- Supports the carrying run of a cleated polyurethane belt that climbs at 44° and brings small parts back to a picking station.
- Datum: the tail roller's axis, distances along the belt. The rollers are 75 mm across and 1,335 mm apart. The tail roller shifts 8 mm either way for tension.
- The belt is 194 mm wide and slides on the bed at 113 mm/s, level with the tops of the rollers.
- Two side plates stand 200 mm apart. Each has holes for M6 screws 18.5 mm below the belt's sliding face, at 110, 482, 853 and 1,225 mm. The inside can't be reached once the conveyor is closed.
- The parts on the belt weigh less than 50 N in all.
- Dry hall, long running hours. 25 a year.

With under 50 N on it, the bed is designed for wear and for squareness rather than for strength. The belt would rub paint off, so the sheet is bare stainless, 1.9 mm thick.

It is a plain channel, laser-cut and folded. The top is the sliding face, and two flanges, 30 mm high overall, stiffen it and meet the side plates. At 200 mm over the flanges it also spaces those plates, so the conveyor needs no separate cross ties along its length.

- It runs from 48 to 1,287 mm. Its top edge stays 22 mm from each roller, and 16 mm with the tail roller drawn fully in. Left square from the laser, both ends of the sliding face would scrape the belt, so their upper edges are rounded to 0.5 mm and smoothed before the sheet is folded.
- Each flange has four 8.7 mm holes for clinch nuts, 18.5 mm below the top. The screws then go in from outside, which is the only side open at assembly. In stainless sheet the nuts must be of the hardened grade.

CAD program (build123d, mm):

```python
"""Return bed. x runs along the belt from the tail roller's axis; z = 0 is the underside of the top sheet, 35.6 mm above that axis."""

from collections import namedtuple
from build123d import *

Y = Vector(0, 1, 0)
Z = Vector(0, 0, 1)
SHEET = 1.9
HEAVY = 15.88
PITCH = {3: 0.5, 4: 0.7, 5: 0.8, 6: 1, 8: 1.25, 10: 1.5, 16: 2}  # ISO metric coarse
CLEAR = {3: 3.4, 4: 4.5, 5: 5.5, 6: 6.6, 8: 9, 10: 11}
CLINCH_HOLE = 8.7
TABLE_TOP = 748
DECK = TABLE_TOP + HEAVY
Conveyor = namedtuple("Conveyor", "tail turn slope length width low high cleats take_up")
PICK = Conveyor((-232, 613, 975), 180, 0, 1220, 200, DECK - 975, 73, 0, 8)
RETURN = Conveyor((-191, 880, 378), 180, 44, 1335, 200, -52, 92, 24, 8)
DRUM_D = 75
BED_END = 48
BED_FLANGE = 30
BED_HOLES = 19
BED_ROUND = 0.5  # on the ends' upper edges, which the belt runs over
LAMP_AT = 250
Holes = namedtuple("Holes", "at way d depth kind blind sink", defaults=("drill", False, 0))  # kind: drill, tap or ream


def drill(*tables):
    """Cuts rows of holes from the part being built. A blind thread has three pitches of core hole under it."""
    tools = []
    for h in tables:
        for p in h.at:
            plane = Plane(origin=p, z_dir=h.way)
            tools.append(Solid.make_cylinder(h.d / 2, h.depth, plane))
            if h.kind == "tap" and h.blind:
                tools.append(Solid.make_cylinder((h.d - PITCH[h.d]) / 2, h.depth + 3 * PITCH[h.d], plane))
            if h.kind != "tap" and h.blind:
                tools.append(Solid.make_cone(h.d / 2, 0, 0.3 * h.d, plane.offset(h.depth)))
            if h.sink:
                tools.append(Solid.make_cone(h.sink / 2, h.d / 2, (h.sink - h.d) / 2, plane))
    if tools:
        add(tools, mode=Mode.SUBTRACT)


def outline(points, radius=0):
    """A polygon with rounded corners."""
    area = sum(a[0] * b[1] - a[1] * b[0] for a, b in zip(points, [*points[1:], points[0]]))
    with BuildSketch() as sketch:
        Polygon(*(points if area > 0 else points[::-1]), align=None)
        if radius:
            fillet(sketch.vertices(), radius)
    return sketch.sketch


def block(x, y, z, radius=0, mode=Mode.ADD):
    """Adds or cuts a box given by its three spans; radius rounds its upright edges."""
    extrude(Pos(0, 0, z[0]) * outline([(x[0], y[0]), (x[1], y[0]), (x[1], y[1]), (x[0], y[1])], radius), z[1] - z[0], dir=Z, mode=mode)


def span(size, middle=0):
    return (middle - size / 2, middle + size / 2)


def flange(a, b, t, *legs, up=Z):
    """Bends and flanges on the edge a to b of a sheet's underside, with the sheet on the left. legs: (angle, flat length); the inner radius is t."""
    edge, up = Vector(b) - Vector(a), Vector(up)
    at, out, under, over = Vector(a), edge.cross(up).normalized(), [], []
    for angle, length in legs:
        centre, axis = at + up * (2 * t if angle > 0 else -t), Axis((0, 0, 0), out.cross(up))
        for side, start in ((under, at), (over, at + up * t)):
            arc = [centre + (start - centre).rotate(axis, angle * f) for f in (0, 0.5, 1)]
            side += [Edge.make_three_point_arc(*arc), Edge.make_line(arc[2], arc[2] + out.rotate(axis, angle) * length)]
        at, out, up = under[-1] @ 1, out.rotate(axis, angle), up.rotate(axis, angle)
    ends = [Edge.make_line(under[0] @ 0, over[0] @ 0), Edge.make_line(under[-1] @ 1, over[-1] @ 1)]
    return Solid.extrude(Face(Wire(under + over + ends)), edge)


def oblong(x, y):
    return [(x[0], y[0]), (x[1], y[0]), (x[1], y[1]), (x[0], y[1])]


BELT_R = DRUM_D / 2
BED_TOP = BELT_R


def bed_stations(c):
    count = round(c.length / 450) + 1
    return [round(BED_END + 62 + k * (c.length - 2 * BED_END - 124) / (count - 1)) for k in range(count)]


BACKLIGHT = (250, 20, 240, 160)  # length, depth, window
BACKLIGHT_SCREWS = [(LAMP_AT + k * 95, BED_HOLES) for k in (-1, 1)]


def channel(x, width, t, flanges, down=1):
    """A sheet on z = 0 with both long edges bent up or down; width is over the flanges."""
    y = width / 2 - 2 * t
    with BuildPart() as part:
        extrude(outline(oblong(x, (-y, y))), t)
        for a, b in (((x[0], -y, 0), (x[1], -y, 0)), ((x[1], y, 0), (x[0], y, 0))):
            add(flange(a, b, t, (-90 * down, flanges - 2 * t)))
    return part.part


def cross_holes(points, width, d):
    return Holes([(s, -width / 2, z) for s, z in points], Y, d, width)


c = RETURN

z = BED_HOLES - BED_TOP + SHEET
with BuildPart() as part:
    add(channel((BED_END, c.length - BED_END), c.width, SHEET, BED_FLANGE))
    fillet(part.edges().filter_by(Axis.Y).group_by(Axis.Z)[-1], BED_ROUND)  # runs on round the bends and down the flanges, as on the flat blank
    drill(cross_holes([(s, z) for s in bed_stations(c)], c.width, CLINCH_HOLE))
    if c is PICK:
        block(span(BACKLIGHT[2] + 1, LAMP_AT), span(BACKLIGHT[3] + 1), (0, SHEET), 4, mode=Mode.SUBTRACT)
        drill(cross_holes([(s, z) for s, _ in BACKLIGHT_SCREWS], c.width, CLEAR[6]))

result = part.part
```
